A motor and a reducer hang under the elbow of a ceiling robot and need a cover. The datum is the elbow axis at the arm's underside; x points to the shoulder, z up.

- The arm is 107 mm wide at the elbow, 110 mm at x = 142.
- Reducer: 95 mm across, on the axis. The turning flange under it is 90 mm across, and its screw heads end at z = -54.5.
- Motor: 60 mm square at x = 95, down to z = -80. Its plugs reach x = 136. It gives off heat, and a small fan stands beside it.
- A 73 mm column leaves downward on the axis and turns 225° each way. Its zero mark faces +y at z = -65 and must be readable against the cover.
- Four pillars with M3 threads end at z = -60, at (55, ±22) and (126, ±39).
- The forearm sweeps below, its top at z = -96.5 out to 122 mm from the axis, then rising.

Make 300 a year, for a dry hall.

The cover carries no load, but it must wrap a deep motor and still let the forearm fold beneath. So its floor is stepped: about 61 mm deep round the column and 87.5 mm under the motor.

I mould it in PC-ABS with 2.5 mm walls and 1.5° of draft, so it draws straight off the core. The rim stands 0.25 mm off the arm. It hangs on the four pillars alone, and a slightly uneven rim can't strain it. Each screw sits in a well with a 2.5 mm floor, bored 4.4 mm for a metal bush that takes the clamping force.

The column's opening leaves 2.2 to 2.4 mm all round, with a small notch at +y for the zero mark. Five slots, 3 x 44 mm, let air out under the motor. Inside corners have a 1.25 mm radius, except at the two outer bosses, where a rounded root would thicken the corner and sink the wall.

The part in build123d (millimetres):

```python
"""Elbow housing. Its origin is on the elbow axis at the rim, 0.25 mm below the arm's underside."""

import math
from functools import cache
from build123d import *

DOWN = (Align.CENTER, Align.CENTER, Align.MAX)
FLIP = Rot(180, 0, 0)


def pairs(*points):
    """Points and their mirror images across the x axis."""
    return [(x, side * y) for x, y in points for side in (-1, 1)]


SHEET_GAP = 0.25
ZERO_MARK = 2
WALL, WELL_D, WELL_FLOOR = 2.5, 7, 2.5  # mouldings
INSIDE_R = WALL / 2  # their inside corners
BUSH_HOLE = 4.4
HOUSING_R, HOUSING_L, HOUSING_CORNER, HOUSING_DRAFT, HOUSING_BEVEL = 54.5, 142, 25, 1.5, 7
HOUSING_SIDE = [(-62, -50, 0), (-40, -61, 30), (26, -61, 45), (69, -87.5, 45), (128, -87.5, 24), (146, -52, 0)]  # x, z, radius
HOUSING_FACET = (25, 52)
HOUSING_PILLARS, HOUSING_PILLAR_H = pairs((55, 22), (126, 39)), 60
HOUSING_FLOOR = SHEET_GAP - HOUSING_PILLAR_H - WELL_FLOOR  # it hangs on its pillars alone, with a gap at its rim
HOUSING_VENTS, HOUSING_VENT = [(x, 0) for x in range(84, 112, 6)], (3, 44)
COLUMN_D, COLUMN_GAP = 73, 2


def below(points, z):
    """Places for holes or screws that go up from a face at z."""
    return [Pos(x, y, z) * FLIP for x, y in points]


def drill(places, d, depth, lead=0):
    """Round holes, with a 45 degree lead-in or countersink."""
    with Locations(*places):
        Cylinder(d / 2, depth, align=DOWN, mode=Mode.SUBTRACT)
        if lead:
            Cone(d / 2, d / 2 + lead, lead, align=DOWN, mode=Mode.SUBTRACT)


def rounded(corners):
    """A polygon from (x, y, radius) corners."""
    with BuildSketch() as outline:
        Polygon(*[c[:2] for c in corners], align=None)
        for x, y, radius in corners:
            if radius:
                fillet(outline.vertices().sort_by_distance((x, y, 0))[0], radius)
    face = outline.sketch.face()
    return face if face.normal_at().Z > 0 else -face


def inset(line, distance):
    """An open line of (x, y, radius) corners, moved to its left."""
    ways = [(Vector(*b[:2]) - Vector(*a[:2])).normalized() for a, b in zip(line, line[1:])]
    moved = []
    for (x, y, radius), a, b in zip(line, [ways[0], *ways], [*ways, ways[-1]]):
        step = Vector(-a.Y - b.Y, a.X + b.X) * (distance / (1 + a.dot(b)))
        moved.append((x + step.X, y + step.Y, radius and radius - math.copysign(distance, a.cross(b).Z)))
    return moved


def screw_well(x, y, floor, length, grow=0):
    """A drafted pocket that widens from its floor along length; grow makes it the boss round that pocket."""
    way = math.copysign(1, length)
    with BuildPart() as well:
        with BuildSketch(Plane((x, y, floor - way * grow), z_dir=(0, 0, way))):
            Circle(WELL_D / 2 + grow)
        extrude(amount=abs(length) + grow, taper=-1)
    return well.part


def creases(part):
    """The edges under a moulding's rim at which two faces meet at an angle."""
    normals = {}
    for face in part.faces():
        for edge in face.edges():
            normals.setdefault(edge, []).append(face.normal_at(edge @ 0.5))
    return [edge for edge, ways in normals.items() if ways[0].get_angle(ways[-1]) > 5 and edge.bounding_box().min.Z < -0.1]


@cache
def housing_body(wall=0):
    """The elbow housing's outside, or with wall the room inside it."""
    radius, rise = HOUSING_R - wall, 1 if wall else 0
    with BuildPart() as body:
        with BuildSketch(Plane.XY.offset(rise)) as plan:
            Circle(radius)
            Rectangle(HOUSING_L - wall, 2 * radius, align=(Align.MIN, Align.CENTER))
            fillet(plan.vertices().group_by(Axis.X)[-1], HOUSING_CORNER - wall)
        extrude(amount=-100, taper=HOUSING_DRAFT)
        side = inset(HOUSING_SIDE, wall)
        extrude(Plane.XZ * rounded([*side, (side[-1][0], 5, 0), (side[0][0], 5, 0)]), 2 * HOUSING_R, both=True, mode=Mode.INTERSECT)
        keel = [e for e in body.edges() if e.bounding_box().max.Z < -10 and abs(e.start_point().Y + e.end_point().Y) + (e.geom_type != GeomType.LINE) > 0.01]
        chamfer(keel[0], HOUSING_BEVEL - 0.6 * wall)
        for turn in (180 - HOUSING_FACET[0], 180 + HOUSING_FACET[0]):
            with Locations(Rot(0, 0, turn) * Pos(HOUSING_FACET[1] - wall, 0, 0) * Rot(0, HOUSING_DRAFT, 0)):
                Box(20, 100, 200, align=(Align.MIN, Align.CENTER, Align.CENTER), mode=Mode.SUBTRACT)
    return body.part


def housing_solid():
    """The housing's outside less its screw wells and openings."""
    with BuildPart() as body:
        add(housing_body())
        for x, y in HOUSING_PILLARS:
            add(screw_well(x, y, HOUSING_FLOOR, -30), mode=Mode.SUBTRACT)
        drill(below(HOUSING_PILLARS, HOUSING_FLOOR), BUSH_HOLE, WELL_FLOOR)
        with BuildSketch(Plane.XY.offset(-45)):
            Circle(COLUMN_D / 2 + COLUMN_GAP)
        extrude(amount=-50, taper=-1, mode=Mode.SUBTRACT)
        with BuildSketch(Plane.XY.offset(-55)):  # zero notch
            with Locations((0, COLUMN_D / 2 + COLUMN_GAP)):
                Rectangle(ZERO_MARK, ZERO_MARK, rotation=45)
        extrude(amount=-10, taper=-1, mode=Mode.SUBTRACT)
        with BuildSketch(Plane.XY.offset(-80)):  # vents under the motor
            with Locations(*HOUSING_VENTS):
                SlotOverall(HOUSING_VENT[1], HOUSING_VENT[0], rotation=90)
        extrude(amount=-10, mode=Mode.SUBTRACT)
    return body.part


def housing_room():
    bosses = [screw_well(x, y, HOUSING_FLOOR, -30, WELL_FLOOR) for x, y in HOUSING_PILLARS]
    with BuildPart() as room:
        add(housing_body(WALL))
        fillet(creases(room.part), INSIDE_R)
        add(bosses[:2], mode=Mode.SUBTRACT)
        fillet(room.edges(Select.NEW), INSIDE_R)
        add(bosses[2:], mode=Mode.SUBTRACT)  # these stand in the corners, where a rounded root would sink the wall
    return room.part


with BuildPart() as housing:
    add(housing_solid())
    add(housing_room(), mode=Mode.SUBTRACT)

result = housing.part
```
